- Front half (the -x side) of the skin round a robot joint. It keeps site dust out and lets the drive's heat escape.
- Datum: the module's lower face, z up the axis.
- The frame has seats 132 mm across at z 9.5 to 22 and z 139 to 160, with a 107 mm waist from z 22 to 127. From z 127 to 139 it is 132 mm across again, but cut flat, 57 mm from the axis on this side. The waist has a window on this side, 56 mm wide, z 30 to 100, where the drive's heat comes out.
- Four radial M3 threads in the lower seat, z 16, at 22.5° and 67.5° either side of the front.
- The back half meets it at x = 0, with M3 inserts, 4 mm long, at y ±64.5, z 60 and 112.
- A trim ring starts at z 160.
- Filter: felt 3 mm thick.
- The neighbouring bands are 140 mm across; the skin should run flush.
- No arm load, only knocks.
- 30 a year.

At 30 a year a mould would never pay, and the shape has bosses, a recess and slots, so the cover is sintered in PA12 and painted.

The wall is 2.5 mm and thickens to about 4 mm where it lies on the frame's two seats. That leaves 2 mm under the counterbored M3 heads.

The vent lies on a flat 60 mm from the axis: 53.5 mm of waist, 1 mm of air, 3 mm of felt and 2.5 mm of wall. Ramps at 45° lead back to the round skin. Seven slots, 34 × 2.5 mm, pass the air, and the flat inside gives the felt a rim to stick to.

Four pockets 7 mm across sink the joining screws. Their heads bear 8 mm from the parting plane, so an M3 × 12 fills the 4 mm insert. The top edge stops 0.3 mm below the trim ring. A fine groove, four small holes and a shallow recess complete the outside.

The part in CadQuery (millimetres):

```python
"""Straight front cover."""

import cadquery as cq

SKIN_R = 70
SKIN_WALL = 2.5
SKIN_SEAT_R = 66.05
VENT_FLAT, VENT_SLOTS, VENT_PITCH, VENT_SLOT = 60, 7, 5.5, (34, 2.5)
STRAIGHT_FLAT, STRAIGHT_VENT, FLAT_HOLE_Y = (33, 123), 60, 26
STRAIGHT_GROOVE = 143
SERVICE_Z = 152
RING_START = 160
STRAIGHT_SEAM = 172
POCKET_R, POCKET_D, POCKET_SEAT, BOSS_R = 64.5, 7, 8, 5.7
STRAIGHT_POCKETS = [(y, z) for y in (-POCKET_R, POCKET_R) for z in (60, 112)]
SHOULDER = 9.5
FLANGE = 22
RADIAL_SCREWS = 16
EIGHT = [22.5 + 45 * k for k in range(8)]


def turned(profile):
    """The solid of a turned profile of (radius, z)."""
    return cq.Workplane("XZ").polyline(profile).close().revolve(360, (0, 0), (0, 1))


def vent_recess(z0, z1, wall=0):
    """What a vent's flat and its 45 degree ramps take from a cover."""
    x, near = VENT_FLAT - wall, 0.4 * wall
    far = near + 20
    return (
        cq.Workplane("XZ")
        .polyline([(-x, z0 - near), (-x, z1 + near), (-x - 20, z1 + far), (-x - 20, z0 - far)])
        .close()
        .extrude(SKIN_R, both=True)
    )


inside, upper = SKIN_R - SKIN_WALL, STRAIGHT_GROOVE - 3
room = (
    turned([(0, 0), (SKIN_SEAT_R, 0), (SKIN_SEAT_R, FLANGE - 2), (inside, FLANGE - 2), (inside, upper), (SKIN_SEAT_R, upper),
            (SKIN_SEAT_R, STRAIGHT_SEAM), (0, STRAIGHT_SEAM)])
    .cut(vent_recess(*STRAIGHT_FLAT, SKIN_WALL))
    .cut(cq.Workplane("YZ").pushPoints(STRAIGHT_POCKETS).circle(BOSS_R).extrude((SKIN_R + 10) / 2, both=True))
)

top = RING_START - 0.3
groove = [(SKIN_R, STRAIGHT_GROOVE - 0.5), (SKIN_R - 0.5, STRAIGHT_GROOVE), (SKIN_R, STRAIGHT_GROOVE + 0.5)]
cover = (
    turned([(0, SHOULDER), (SKIN_R - 0.5, SHOULDER), (SKIN_R, SHOULDER + 0.5), *groove,
            (SKIN_R, top - 0.5), (SKIN_R - 0.5, top), (0, top)])
    .cut(vent_recess(*STRAIGHT_FLAT))
    .cut(room)
)

# the front half
cover = cover.intersect(cq.Workplane("YZ").rect(400, 400).extrude(-100))

# vent slots
cover = cover.cut(
    cq.Workplane("YZ", origin=(0, 0, STRAIGHT_VENT))
    .rarray(1, VENT_PITCH, 1, VENT_SLOTS)
    .slot2D(*VENT_SLOT)
    .extrude(-SKIN_R)
)

# cover screws
screw = (
    cq.Workplane("YZ", origin=(SKIN_R - 5, 0, RADIAL_SCREWS)).circle(3.4 / 2).extrude(5)
    .union(cq.Workplane("YZ", origin=(SKIN_R - 2, 0, RADIAL_SCREWS)).circle(6.4 / 2).extrude(3))
)
for angle in EIGHT[2:6]:
    cover = cover.cut(screw.rotate((0, 0, 0), (0, 0, 1), angle))

# holes in the corners of the flat
flat_holes = [(y, z) for y in (-FLAT_HOLE_Y, FLAT_HOLE_Y) for z in (STRAIGHT_FLAT[0] + 9, STRAIGHT_FLAT[1] - 9)]
cover = cover.cut(cq.Workplane("YZ").pushPoints(flat_holes).circle(1.25).extrude(-SKIN_R))

# service recess
cover = cover.cut(cq.Workplane("XY").box(5, 18, 9).translate((-SKIN_R, 0, SERVICE_Z)))

# screw pockets
cover = (
    cover
    .cut(cq.Workplane("YZ", origin=(1, 0, 0)).pushPoints(STRAIGHT_POCKETS).circle(3.4 / 2).extrude(-50))
    .cut(cq.Workplane("YZ", origin=(-POCKET_SEAT, 0, 0)).pushPoints(STRAIGHT_POCKETS).circle(POCKET_D / 2).extrude(POCKET_SEAT - 50))
)

result = cover
```
